Under the deck of a bait boat hangs a latch solenoid, and this piece joins the two. The solenoid's top face is 45 × 30 mm; from its middle, M3 threads lie 10 mm ahead and 10 mm behind on the centre line. The deck offers four blind bosses for 2.9 mm screws, all behind the solenoid, at 23.5 and 36.5 mm aft and 20 mm to each side, with their ends 2 mm above the solenoid's face. The solenoid weighs 163 g and pulls up to 28 N fore and aft, 13 mm below its top face. The space is damp but not wet. Yearly need: 4,000.

The 2 mm step between solenoid and bosses is exactly one sheet thickness, so a flat plate does the job without a bend. I laser-cut it from 2 mm aluminium 5052-H32, which needs no coating in a damp hull.

The solenoid overhangs the bosses, so the plate is a T. A 20 mm wide stem runs forward over the solenoid's two threads, and a 50 mm wide head spans the four bosses. The weakest section crosses the rear solenoid hole, where 16.6 mm of width is left. The pull acts 14 mm below mid-plate: 28 × 14 / 11.1 mm³ = 35 MPa, well within this alloy.

All six holes are 3.4 mm. That leaves the solenoid a little room to line up with its pin before the screws are tightened. The outside corners are rounded to 2.5 mm.

The part in FreeCAD (millimetres):

```python
"""Latch plate."""

import FreeCAD as App
import Part
from FreeCAD import Vector

CLEAR_D = 3.4
SOLENOID_X = 300.5
SOLENOID_SCREW_X = 10
LATCH_PLATE_T = 2
LATCH_SCREWS = [(x, y) for x in (324, 337) for y in (-20, 20)]
CORNER_R = 2.5

screws = [(x - SOLENOID_X, y) for x, y in LATCH_SCREWS]
(x0, _), (x1, y) = screws[0], screws[-1]
side = [(-SOLENOID_SCREW_X - 6, -10), (x0 - 12, -10), (x0 - 5, -y - 5), (x1 + 5, -y - 5)]
corners = side + [(u, -v) for u, v in reversed(side)]

outline = Part.makePolygon([Vector(u, v, 0) for u, v in corners + corners[:1]])
plate = Part.Face(outline).extrude(Vector(0, 0, LATCH_PLATE_T))

upright = [e for e in plate.Edges if e.BoundBox.ZLength > LATCH_PLATE_T / 2]
plate = plate.makeFillet(CORNER_R, upright)

holes = [
    Part.makeCylinder(CLEAR_D / 2, LATCH_PLATE_T + 2, Vector(u, v, -1))
    for u, v in (*screws, (-SOLENOID_SCREW_X, 0), (SOLENOID_SCREW_X, 0))
]

result = plate.cut(holes)
Part.show(result)
```
